In a clothes rack's height lock, this piece grips a sliding steel tube, 16.12 mm across its paint, when a nut is tightened by hand. From its lower tip at z = 0, it sits in a plastic seat that opens upward at 5° a side from a radius of 8.75 mm and ends at z = 10.5; the nut's flat roof presses on it at z = 17, and just below the roof is a 21.5 mm pocket, entered through a bead of 20.5 mm bore whose upper edge is at z = 15. With about 215 N from the nut it should hold 154 N along the tube, and when the nut rises 1.75 mm it must leave the seat and let the tube slide; 400,000 are needed a year, for indoor use.

The grip comes from wedging. With friction of 0.3, 215 N of thrust gives 215 x 0.970 / (0.087 + 0.299) x 0.3 = 162 N on the tube, just over the target.

A 5° wedge sticks in its seat, so it must be pulled out. A flange of 21.3 mm, 1.4 mm thick, sits behind the nut's bead with 0.4 mm of hold a side. Pinching it through the bead closes the ring by π x 0.8 = 2.5 mm, and the slit is 3 mm wide at the flange.

I choose acetal, which is springy and creeps less than PP. The bore is 15.9 mm at the tip, a little under the tube, so the collet always touches it. The tip is 0.8 mm thick, which avoids a feather edge. Cone, slit and bore all suit a straight-pull injection mould that parts under the flange.

The part in FreeCAD (millimetres):

```python
"""Collet."""

from math import radians, tan
import FreeCAD as App
import Part
from FreeCAD import Vector

DRAFT = 1
BORE_DRAFT = 0.6
UPPER_D = 16
COLLET_H, COLLET_TIP, COLLET_SLIT, CONE, FLANGE_D, FLANGE_T, FLANGE_LEAD = 17, 0.8, 3, 5, 21.3, 1.4, 0.4
COLLET_SQUEEZE = 0.1  # at the tip, its bore is so much under the bare tube; out of the cone it drags with about 2 N


def slope(angle):
    return tan(radians(angle))


COLLET_R = (UPPER_D - COLLET_SQUEEZE) / 2


def tapered(r, z0, z1, draft):
    """A pin of radius r at z0 that widens by its draft toward z1."""
    return Part.makeCone(r, r + (z1 - z0) * slope(draft), z1 - z0, Vector(0, 0, z0))


def cone_r(z):
    """The radius of the collet's cone and of its seat, z above the collet's tip."""
    return COLLET_R + COLLET_TIP + z * slope(CONE)


def collet_room():
    """The bore and the slit."""
    top = COLLET_SLIT / 2
    bottom = top - COLLET_H * slope(DRAFT)
    outline = Part.makePolygon([
        Vector(0, -bottom, 0),
        Vector(0, bottom, 0),
        Vector(0, top, COLLET_H),
        Vector(0, -top, COLLET_H),
        Vector(0, -bottom, 0),
    ])
    slit = Part.Face(outline).extrude(Vector(UPPER_D, 0, 0))
    return slit.fuse(tapered(COLLET_R, 0, COLLET_H, BORE_DRAFT))


def make_collet():
    """A split wedge ring, thin end down, drawn a little closer than the tube that it grips."""
    neck, flange = COLLET_H - FLANGE_T, FLANGE_D / 2
    collet = tapered(cone_r(0), 0, neck, CONE).fuse(
        Part.makeCone(flange, flange - FLANGE_LEAD, FLANGE_T, Vector(0, 0, neck))
    )
    return collet.cut(collet_room()).removeSplitter()


result = make_collet()
Part.show(result)
```
